Under an underwater vehicle's gripper hangs a sealed servo, the lowest thing on the machine. It needs a cover that takes the knocks. Datum: the servo's output axis at the mounting plate's underside; x aft, in mm.

- Plate: four M3 threads at x -12.2 and 25.8, y ±17.
- Servo case: x -10.1 to 30.3, y ±10, down to 26.2 below the plate. Its cable gland, 6.4 across, points aft from the case 21.5 below the plate and ends at x 34.3. The cable leaves aft. Four M4 heads reach 1.7 below the plate at x -14.7 and 34.8, y ±5.
- Worst load: the vehicle drives itself down on to a flat pool floor with 152 N.
- Water must run in and out freely.
- Every millimetre of depth adds to the vehicle's height: 31 at most.
- Two a year.

At two a year this is a print: a solid PETG tub, built up from its floor.

Depth decides the section. The floor is 1.5 mm thick and starts 0.3 mm under the servo, so the guard is 28 mm deep. On a flat pool floor the load goes straight into the side walls. These are 2.5 mm thick and 70 mm long: 152 / 350 mm² is under 0.5 MPa, and slots change little. A stone under the middle would press the thin floor on to the servo's case, which I accept.

Inside, columns of 9.8 mm stand round the four screws. The heads go up counterbores from below, out of harm's way, and clamp 6 mm of plastic. At 44 mm wide, the tub leaves the columns 2 mm clear of the case.

Two upright slots of 20 x 7 mm in each side drain it. A 7 mm slot in the aft wall, open at the top, lets the guard drop off without unthreading the cable.

The part in OpenSCAD (millimetres):

```openscad
// Servo guard, in the vehicle's coordinates: x runs aft from the hull's front face, z up from the hull's axis.
//
// The brief's datum lies at x 202.2, y 0, z -240.

$fn = 96;
eps = 0.01;

AXIS_Z = 268;  // hull axis above the gripper's lowest face
SIDES = [-1, 1];  // port, starboard
CLEAR = 3.4;  // M3
COUNTERBORE = 6.2;  // M3
FOOT_TOP = -228;
FOOT_T = 12;
FOOT_FRONT = 181;
GUARD_X = [FOOT_FRONT, 251];
GUARD_HALF = 22;
GUARD_WALL = 2.5;
GUARD_FLOOR = 1.5;
GUARD_SCREWS = [for (x = [190, 228], s = SIDES) [x, s * 17]];
GUARD_SEAT = 6;
GUARD_SLOTS = [204, 219];

FOOT_BOTTOM = FOOT_TOP - FOOT_T;

middle = (GUARD_X[0] + GUARD_X[1]) / 2;
length = GUARD_X[1] - GUARD_X[0];
bottom = -AXIS_Z;

module rounded_rectangle(size, r) {
    offset(r = r)
        square([size[0] - 2 * r, size[1] - 2 * r], center = true);
}

// A box between three pairs of coordinates.
module block(x, y, z) {
    translate([x[0], y[0], z[0]])
        cube([x[1] - x[0], y[1] - y[0], z[1] - z[0]]);
}

// A counterbore below the seat and a clearance hole above it.
module screw_seat(head_room, grip) {
    translate([0, 0, -head_room])
        cylinder(d = COUNTERBORE, h = head_room);
    translate([0, 0, -eps])
        cylinder(d = CLEAR, h = grip + 2 * eps);
}

// An upright slot in the XY plane.
module slot(overall, width) {
    hull()
        for (s = SIDES)
            translate([0, s * (overall - width) / 2])
                circle(d = width);
}

difference() {
    translate([middle, 0, bottom])
        linear_extrude(FOOT_BOTTOM - bottom)
            rounded_rectangle([length, 2 * GUARD_HALF], 5);

    // hollow, with a pillar left around each screw
    translate([0, 0, bottom + GUARD_FLOOR])
        linear_extrude(AXIS_Z)
            difference() {
                translate([middle, 0])
                    rounded_rectangle([length - 2 * GUARD_WALL + 2, 2 * (GUARD_HALF - GUARD_WALL)], 3);
                for (p = GUARD_SCREWS)
                    translate(p)
                        circle(4.9);
            }

    for (p = GUARD_SCREWS)
        translate([p[0], p[1], FOOT_BOTTOM - GUARD_SEAT])
            screw_seat(AXIS_Z, GUARD_SEAT);

    // drain slots
    for (x = GUARD_SLOTS)
        translate([x, 0, (bottom + FOOT_BOTTOM) / 2])
            rotate([90, 0, 0])
                linear_extrude(2 * (GUARD_HALF + eps), center = true)
                    slot(20, 7);

    // the servo's cable leaves here
    block([GUARD_X[1] - 8, GUARD_X[1] + eps], [-3.5, 3.5], [bottom + GUARD_FLOOR, 0]);
}
```
